The therapist reads and sets a gait trainer on a tablet behind the wearer's shoulders. This part holds the tablet on its bracket. Datum: the bracket's flat face, at the middle of the tablet; x up the screen, y along it, z toward the therapist.
- Tablet: 178 mm along y, 102 mm along x, 8 mm thick, with corners of 6 mm radius. Removable mounting tape holds its back.
- Bracket: two M4 threads at x −5, y −22 and 22.
- The charging socket is in the middle of the +y end; its plug needs 14 x 6 mm.
- The screen must stay uncovered, and the tablet's edges protected from knocks.
- Wiped daily with disinfectant. One machine takes one; 60 are needed a year.

A shallow tray does this job: the tablet lies in a recess, whose rim guards its edges. The recess has 0.3 mm of room on each side.

The recess is 9 mm deep: 8 mm for the tablet and 1 mm for the tape, which must be 1 mm thick. In a recess only as deep as the tablet, the screen's edge would stand 1 mm above the rim, open to knocks, and the charging socket would sit 1 mm too high in its opening, which has no height to spare, so the plug wouldn't go in.

The tray is 184 x 108 x 13 mm. That leaves walls of 2.7 mm and a 4 mm floor, thick enough to sink the two M4 heads 2.2 mm. They must lie below the surface, because the tablet is taped over them. It also hides them, so the case can't be unscrewed with the tablet in place.

The floor has two 20 mm holes at x 0, y −60 and 60, beside the 70 mm wide bracket, to push the tablet off its tape. Without them it couldn't be taken out without prying at its glass, for nothing else lets a finger behind it. The tape must leave them free.

At the +y end a 14 x 6 mm opening lets the charging plug in, with a strip of wall left above and below it. The outer corners have a 9 mm radius and the back edge 3 mm, for hands and wiping cloths.

It is laser-sintered in PA12 and painted, which suits 60 a year without a mould.

The part in FreeCAD (millimetres):

```python
"""Tablet case."""

import FreeCAD as App
import Part
from FreeCAD import Vector

CLEAR = {2: 2.4, 2.5: 2.9, 3: 3.4, 4: 4.5, 5: 5.5, 6: 6.6, 8: 9}
SUNK_HEAD = 2.24  # times the thread
SEAM = 0.3
TABLET = (178, 102, 8)
TAPE_T = 1  # removable mounting tape behind the tablet
TABLET_CASE = (184, 108, 13)
TABLET_SCREWS = [(-5, -22), (-5, 22)]
PUSH_HOLE_D, PUSH_HOLES = 20, [(0, -60), (0, 60)]  # beside the bracket


def box(x0, x1, y0, y1, z0, z1, radius=0):
    """A box; the radius rounds its upright edges."""
    shape = Part.makeBox(x1 - x0, y1 - y0, z1 - z0, Vector(x0, y0, z0))
    if radius:
        middle = (z0 + z1) / 2
        upright = [e for e in shape.Edges if abs(e.CenterOfMass.z - middle) < 0.001]
        shape = shape.makeFillet(radius, upright)
    return shape


def countersunk(size, centre, mouth, end):
    """The tool for a countersunk hole from the level mouth down to the level end."""
    x, y = centre
    head = SUNK_HEAD * size
    sink = (head - CLEAR[size]) / 2
    down = Vector(0, 0, -1)
    cone = Part.makeCone(head / 2, CLEAR[size] / 2, sink, Vector(x, y, mouth), down)
    shank = Part.makeCylinder(CLEAR[size] / 2, mouth - sink - end, Vector(x, y, mouth - sink), down)
    return cone.fuse(shank)


(width, height, depth), (inner_width, inner_height, inner_depth) = TABLET_CASE, TABLET
floor = depth - inner_depth - TAPE_T

case = box(-height / 2, height / 2, -width / 2, width / 2, 0, depth, 9)
case = case.makeFillet(3, [e for e in case.Edges if e.CenterOfMass.z < 0.001])
case = case.cut(box(-inner_height / 2 - SEAM, inner_height / 2 + SEAM, -inner_width / 2 - SEAM, inner_width / 2 + SEAM, floor, depth, 6))
case = case.cut(box(-7, 7, inner_width / 2, width, depth - inner_depth + 1, depth - 1))  # the tablet's charging socket
for centre in TABLET_SCREWS:
    case = case.cut(countersunk(4, centre, floor, 0))
for x, y in PUSH_HOLES:
    case = case.cut(Part.makeCylinder(PUSH_HOLE_D / 2, floor, Vector(x, y, 0)))  # a finger pushes the tablet off its tape

result = case
Part.show(result)
```
